Two side beams of a rail cart's welded frame must be held parallel near each axle. The same member also carries small equipment.

- Datum: the midpoint between the beams, at their mid-height; x across, y to the rear, z up.
- The side beams are 100 mm high hollow sections. Their inner faces stand at x = ±230.
- Guide rollers on one side push with up to 2 kN sideways, 295 mm below the datum.
- M6 fixing points for a lower chain guard on the front face: x = 57 and 87, z = 0.
- For an upper chain guard on top: x = 19, y = ±17.
- For a sensor bracket underneath: x = ±94, y = 0.
- One design serves both axles, though each place uses only some of the points.
- Painted with the frame. 80 a year.

This is a straight strut with a bending moment at its ends, so I saw it from square hollow section, 100 × 100 × 6, 460 mm long. It matches the side beams' height and is welded all round, with a heavier weld at their rounded corners.

The side thrust gives 2 kN × 295 mm = 590 N m. The section's modulus is about 62,000 mm³, so the stress is under 10 MPa. Stiffness and one tube size for the frame decide, not strength.

The 6 mm wall takes M6 threads directly, six turns deep, so no nuts have to be held inside a closed tube. Two holes go in the front face, two in the top and two underneath. Drilling all six in every beam keeps one part for both places; the spare holes cost less than a second drawing and a second stock item.

CAD program (CadQuery, mm):

```python
"""Tie beam."""

import cadquery as cq

SIDES = (-1, 1)
RAIL_H = 95
BASE_H = 30
PACKER_T = 5
RAIL_Z = BASE_H + PACKER_T
RAIL_TOP = RAIL_Z + RAIL_H
AXLE_Y = (290, 2210)
WHEEL_D = 300
AXLE_Z = RAIL_TOP + WHEEL_D / 2
BLOCK_H = 57.2
SHIM_T = 1
SIDE_X = 280
TUBE, WALL, TUBE_R = 100, 6, 12
PAD_T = 20
FRAME_Z = AXLE_Z + BLOCK_H + SHIM_T + PAD_T + TUBE / 2
TIE_Y = (435, 2380)
MOTOR_Y = AXLE_Y[0]
GUARD_X = 115
GUARD_BOLTS = [(x, FRAME_Z - AXLE_Z) for x in (-58, -28)]
UPPER_X = 41
UPPER_BOLTS = [(-22, y) for y in (128, 162)]
STIRRUP_BOLT = 94


def tube(w, h, length):
    """A length of rectangular hollow section along x, centred on the origin."""
    bore = cq.Workplane("XY").box(length, w - 2 * WALL, h - 2 * WALL).edges("|X").fillet(TUBE_R - WALL)
    return cq.Workplane("XY").box(length, w, h).edges("|X").fillet(TUBE_R).cut(bore)


def moved(points, x, y):
    return [(u + x, v + y) for u, v in points]


result = (
    tube(TUBE, TUBE, 2 * SIDE_X - TUBE)
    .copyWorkplane(cq.Workplane("XZ", origin=(0, -TUBE / 2, 0)))
    .pushPoints(moved(GUARD_BOLTS, GUARD_X, AXLE_Z - FRAME_Z))
    .circle(6 / 2)
    .cutBlind(-(WALL + 1))
    .copyWorkplane(cq.Workplane("XY", origin=(0, 0, TUBE / 2)))
    .pushPoints(moved(UPPER_BOLTS, UPPER_X, MOTOR_Y - TIE_Y[0]))
    .circle(6 / 2)
    .cutBlind(-(WALL + 1))
    .copyWorkplane(cq.Workplane("XY", origin=(0, 0, -TUBE / 2)))
    .pushPoints([(s * STIRRUP_BOLT, 0) for s in SIDES])
    .circle(6 / 2)
    .cutBlind(WALL + 1)
)
```
